Radio noise would leak through the gap between a power supply's top and the bay that it slides into. We want a springy earth contact across that gap, 60,000 a year.

It sits on the case's cover, which is 1 mm steel. The cover has two rows of nine slots, each 4.9 mm long and 1.2 mm wide, at 9.7 mm pitch. The rows' middles are 10.7 mm apart, and they run across the direction in which the module slides. Below the cover 3 mm is free.

The bay's ceiling is 0.4 mm above the cover, with a 1.5 mm bevel at its front edge, and the front lip that it passes first is 1.4 mm above. The contact must ride under both edges in either direction without catching, press on the ceiling along the whole row, and spring back when the module comes out. It is fitted by hand after the cover is on, with no tools or screws.

An arch across the sliding direction gives a ramp both ways. This one rises about 2.7 mm above the cover, with 25° slopes that lead it under the lip and ceiling.

It is stainless spring steel, 0.05 mm thick, blanked and then formed on a multi-slide machine. Hard strip cracks in tight bends, so the inner radii are 0.4 mm, eight times the thickness.

The crest runs unbroken over 82 mm and makes the contact. On both sides, slits 0.4 mm wide divide the slopes into fingers that flex on their own. Every second finger goes down through a slot and jogs 0.6 mm inward under the sheet, where it snaps; its end turns out again as a lead-in.

Pressed flat, each slope spreads by 4.9 / cos 25° - 4.9 = 0.5 mm. The hooks have that room in the 1.2 mm slots.

CAD program (FreeCAD, mm):

```python
"""Top shield."""

import FreeCAD as App
import Part
from FreeCAD import Vector
from math import radians, tan

SHIELD_PITCH = 9.7
TOP_HOOKS = 9
SHIELD_T, SHIELD_R, SHIELD_RISE, SHIELD_SLOPE, SHIELD_SLIT = 0.05, 0.4, 2.7, 25, 0.4
SHIELD_SPINE, SHIELD_FINGER, SHIELD_HALF = 1.75, 4.3, 4.9  # from the crest
BARB, BARB_ROOT = 0.8, -0.95


def folded(points, t, r):
    """The section of a sheet whose middle runs through the points."""
    points = [Vector(0, *p) for p in points]
    side = lambda d: Vector(0, -d.z, d.y) * (t / 2)
    start = points[0] + side((points[1] - points[0]).normalize())
    section = []
    # up one face of the sheet, across its end and back along the other face
    for path in (points, points[::-1]):
        for a, b, c in zip(path, path[1:], path[2:]):
            p, q = (b - a).normalize(), (c - b).normalize()
            setback = (r + t / 2) * (q - p).Length / (q + p).Length
            rise = (r + t / 2) * (2 / (q + p).Length - 1)
            bend = b - p * setback + side(p)
            middle = b + (q - p).normalize() * rise + side((q + p).normalize())
            end = b + q * setback + side(q)
            section.append(Part.LineSegment(start, bend).toShape())
            section.append(Part.Arc(bend, middle, end).toShape())
            start = end
        across = side((path[-1] - path[-2]).normalize())
        for end in (path[-1] + across, path[-1] - across):
            section.append(Part.LineSegment(start, end).toShape())
            start = end
    return Part.Face(Part.Wire(section))


hooks = TOP_HOOKS

arch = lambda u: SHIELD_RISE - u * tan(radians(SHIELD_SLOPE))
half = [(SHIELD_HALF, arch(SHIELD_HALF)), (SHIELD_HALF, BARB_ROOT), (SHIELD_HALF - BARB, BARB_ROOT - BARB), (SHIELD_HALF, BARB_ROOT - 2 * BARB)]
length = (hooks - 0.5) * SHIELD_PITCH - SHIELD_SLIT
strip = folded([(-u, v) for u, v in half[::-1]] + [(0, SHIELD_RISE)] + half, SHIELD_T, SHIELD_R).extrude(Vector(length, 0, 0))
strip.translate(Vector(-length / 2, 0, 0))

slope = App.Rotation(Vector(1, 0, 0), -SHIELD_SLOPE)
for u, count, pitch, width in ((SHIELD_SPINE, 2 * hooks - 2, SHIELD_PITCH / 2, SHIELD_SLIT), (SHIELD_FINGER, hooks - 1, SHIELD_PITCH, SHIELD_PITCH / 2)):
    slits = []
    for i in range(count):
        slit = Part.makeBox(width, 8, 12, Vector(-width / 2, 0, -6))
        slit.Placement = App.Placement(Vector((i - (count - 1) / 2) * pitch, u, arch(u)), slope) * slit.Placement
        slits.append(slit)
    slits = Part.makeCompound(slits)
    strip = strip.cut(slits).cut(slits.rotated(Vector(0, 0, 0), Vector(0, 0, 1), 180))

result = strip
Part.show(result)
```
